The most heavily loaded intermediate gear of a steering servo, 200,000 a year. Heights are above the gear deck.

- Runs on a fixed 1.5 mm pin, between a gear whose top is at 4.3 and a thrust boss in the cover, 3.6 mm across, with its face at 12.1.
- Driven by an acetal pinion: 8 teeth, module 0.5, 25 degrees, shift 0.3, tips 5.2 mm, height 9.4 to 13.0, centres 9.0 mm. From 4.0 to 9.4 that gear is 9.2 mm across; below 4.0 it is a wheel 15.4 mm across.
- Drives an acetal wheel: 27 teeth, module 0.6, 25 degrees, shift 0.15, tips 17.3 mm, height 4.4 to 9.4, centres 11.1 mm. Above it is a 6.8 mm hub.
- Ratios 3.5 and 2.7 : 1.
- 0.25 N m at stall, 210 rpm, reversing.
- Greased, -20 to 60 C.

At stall the small end carries 0.25 / 0.003 = about 83 N on teeth of module 0.6. That calls for the strongest plastic in the train, so this gear is moulded in PA6-GF30, which also differs from its acetal partners.

Because the material is stronger than acetal, I shift this pinion inward by 0.15. Its teeth get thinner and the acetal wheel's get thicker. There is still 1.5 mm of plastic between root and bore.

The pinion is 5.3 mm long, so it covers the 5 mm wheel and lifts the 28-tooth wheel clear of the gear beside it. That wheel is 3.2 mm wide.

The cover's boss reaches below the wheel's rim, so the top face is recessed 0.9 mm to meet it. The web drops a further 0.2 mm outside the thrust face, so only the hub rubs. The bore of 1.53 mm runs with 0.03 mm of play.

The model, in CadQuery:

```python
"""Third gear. Long pinion under a wheel with a recessed web. Origin: lower end of the pinion, 4.4 above the gear deck."""

import math
import cadquery as cq

LEAD_IN = 0.3
OUTPUT_CENTRES, MOTOR_CENTRES = 11.1, 9.0  # from this gear's pin
# module, pressure angle, centres, backlash, then pinion and wheel as (count, shift, tip diameter)
MESH_3 = (0.5, 25, MOTOR_CENTRES, 0.05, (8, 0.3, 5.2), (28, -0.3, 14.7))  # gear 2 to gear 3
MESH_4 = (0.6, 25, OUTPUT_CENTRES, 0.06, (10, -0.15, 7.14), (27, 0.15, 17.3))  # gear 3 to output
TIP_CLEARANCE = 0.25  # in modules
GEAR_BORE = 1.53
THRUST_D = 3.6
GEAR_3_PINION, GEAR_3_WHEEL, GEAR_3_RECESS = 5.3, 3.2, 0.9


def revolved(points):
    """A half section (radius, height), revolved about Z."""
    return cq.Workplane("XZ").polyline(points).close().revolve(360, (0, 0, 0), (0, 1, 0))


def polar(radius, angle):
    return radius * math.cos(angle), radius * math.sin(angle)


def involute_teeth(mesh, teeth, mate, first):
    """A spur gear's outline with full round roots; one tooth points to the angle first."""
    module, pressure_angle, centres, backlash, *_ = mesh
    count, shift, tip_d = teeth
    *_, mate_tip_d = mate
    pressure = math.radians(pressure_angle)
    base_r = module * count / 2 * math.cos(pressure)
    tip_r, root_r = tip_d / 2, centres - mate_tip_d / 2 - TIP_CLEARANCE * module
    foot_r = max(base_r, root_r + module / 4)
    thickness = math.pi / 2 + 2 * shift * math.tan(pressure) - backlash / 2 / module
    involute = lambda angle: math.tan(angle) - angle
    half = lambda r: thickness / count + involute(pressure) - involute(math.acos(base_r / r))
    flank, step = [foot_r + (tip_r - foot_r) * share for share in (0, 0.12, 0.35, 0.65, 1)], 2 * math.pi / count
    tooth = [*[(r, -half(r)) for r in flank], (tip_r, 0), *[(r, half(r)) for r in reversed(flank)], (root_r, step / 2), (foot_r, step - half(foot_r))]
    start = math.radians(first)
    outline = cq.Workplane("XY").moveTo(*polar(foot_r, start - half(foot_r)))
    for k in range(count):
        points = [polar(r, start + k * step + angle) for r, angle in tooth]
        for i in range(1, len(points), 2):
            outline = outline.threePointArc(points[i], points[i + 1])
    return outline.close()


def pinion_teeth(mesh, toward):
    """The pinion of a mesh, with a tooth toward its wheel."""
    *_, pinion, wheel = mesh
    return involute_teeth(mesh, pinion, wheel, toward)


def wheel_teeth(mesh, toward):
    """The wheel of a mesh, with a gap toward its pinion."""
    *_, pinion, wheel = mesh
    return involute_teeth(mesh, wheel, pinion, toward + 180 / wheel[0])


top = GEAR_3_PINION + GEAR_3_WHEEL
recess = [(0, top - GEAR_3_RECESS), (THRUST_D / 2, top - GEAR_3_RECESS), (THRUST_D / 2 + 0.2, top - GEAR_3_RECESS - 0.2), (4.8, top - GEAR_3_RECESS - 0.2), (5.0, top), (0, top)]
bore = [(0, 0), (GEAR_BORE / 2 + LEAD_IN, 0), (GEAR_BORE / 2, LEAD_IN), (GEAR_BORE / 2, top), (0, top)]

result = (
    pinion_teeth(MESH_4, 90).extrude(GEAR_3_PINION)
    .union(wheel_teeth(MESH_3, -90).extrude(GEAR_3_WHEEL).translate((0, 0, GEAR_3_PINION)))
    .cut(revolved(recess))
    .cut(revolved(bore))
)
```
